Operating handle of an overhead 200 A switch, pulled from the floor with a hookstick; also the spanner for a plug-in shaft. Heights are from the box wall.

- Seat: a flat plate at height 6 mm. Two 6 mm pegs, 12 mm either side of the axis and across the handle's length, stand up to height 11 mm. An M6 screw on the axis holds it.
- On the short side a padlock channel lies under the handle, 22.7 to 48.5 mm from the axis and up to height 34.8 mm. Its 9 mm holes, at height 21 mm, run along the handle. The padlock must pass through the handle too.
- Switching takes about 20 N m greased, 27 N m dry (estimates). The hand may pull 200 N at most.
- Plug-in shaft: hexagon 19 mm across flats, 10 mm high, 5.7 N m.
- Swing 50°. Indoors.
- 1,500 a year.

Two tools in one bar: a lever on the long side, a spanner on the short one. At 200 N, 27 N m needs an arm of 135 mm. The 22 mm hookstick eye is drawn at 133 mm, where a dry switch takes 203 N, 3 N too much; the eye must move out to 135 mm before the handle is made. The short end has a hexagon of 19.4 mm, which is then 197 mm from the eye. Turning the shaft takes 5.7 / 0.197, about 29 N.

The bar must clear the padlock channel but be fixed low down. I fold it into a trough: its floor fits over the pegs at 6 mm, and both arms run at 35 mm, just over the channel. The short side's leg takes the 9 mm padlock hole.

The long side's leg is the weak place, as the pull twists it. The section is 38 x 3 mm and the lever, with the eye at 135 mm, 114 mm: 3 x 22,800 / (38 x 3²) = 200 MPa in shear. Mild steel S235 would yield at about 135. So I take C45, laser-cut and folded, then hardened and tempered, which also saves the hexagon from wear. Zinc plating finishes it.

CAD program (CadQuery, mm):

```python
"""Handle."""

import math

import cadquery as cq

BRACKET = 2.5
LEVER = 3
CLEAR6 = 6.6
HALF = 192
HEX_AF = 19
HANDLE_WIDE = 38
HANDLE_FACE = 35
HANDLE_LEG = 22.5
BAIL_X = 179
HUB_LONG = 16.5
PEG_AT = 12
PEG_D = 6
HUB_IN = HALF - BAIL_X
HUB_OUT = HUB_LONG - HUB_IN
PEGS = [(0, -PEG_AT), (0, PEG_AT)]
PADLOCK_D = 9
PADLOCK_OUT = 21

seat, face, leg, short, long = HUB_OUT + BRACKET, HANDLE_FACE, HANDLE_LEG, -62, 133
inner = 1.5 * LEVER
outer = inner + LEVER

near = [(short, face), (-leg, face), (-leg, seat), (leg, seat), (leg, face), (long, face)]
far = [
    (long, face + LEVER),
    (leg - LEVER, face + LEVER),
    (leg - LEVER, seat + LEVER),
    (LEVER - leg, seat + LEVER),
    (LEVER - leg, face + LEVER),
    (short, face + LEVER),
]
handle = cq.Workplane("XZ").polyline(near + far).close().extrude(HANDLE_WIDE / 2, both=True)

# bends
for x, z, radius in [
    (leg, face, inner),
    (leg - LEVER, seat + LEVER, inner),
    (leg, seat, outer),
    (leg - LEVER, face + LEVER, outer),
]:
    for u in (-x, x):
        handle = handle.edges(cq.selectors.NearestToPointSelector((u, 0, z))).fillet(radius)

ends = (
    cq.Workplane("XY", origin=(0, 0, face))
    .pushPoints([(short, 0), (long, 0)])
    .circle(HANDLE_WIDE / 2)
    .extrude(LEVER)
)
handle = handle.union(ends)

# hookstick eye
eye = cq.Workplane("XY", origin=(long, 0, face)).circle(22 / 2).extrude(LEVER)

# spanner for the plug-in shaft
corner = (HEX_AF / 2 + 0.2) / math.cos(math.radians(30))
hexagon = [
    (corner * math.cos(math.radians(a)), corner * math.sin(math.radians(a)))
    for a in range(30, 390, 60)
]
spanner = cq.Workplane("XY", origin=(short, 0, face)).polyline(hexagon).close().extrude(LEVER)

pegs = (
    cq.Workplane("XY", origin=(0, 0, seat))
    .pushPoints(PEGS)
    .circle((PEG_D + 0.2) / 2)
    .extrude(LEVER)
)
screw = cq.Workplane("XY", origin=(0, 0, seat)).circle(CLEAR6 / 2).extrude(LEVER)
padlock = cq.Workplane("YZ", origin=(-leg, 0, PADLOCK_OUT)).circle(PADLOCK_D / 2).extrude(LEVER)

result = handle.cut(eye).cut(spanner).cut(pegs).cut(screw).cut(padlock)
```
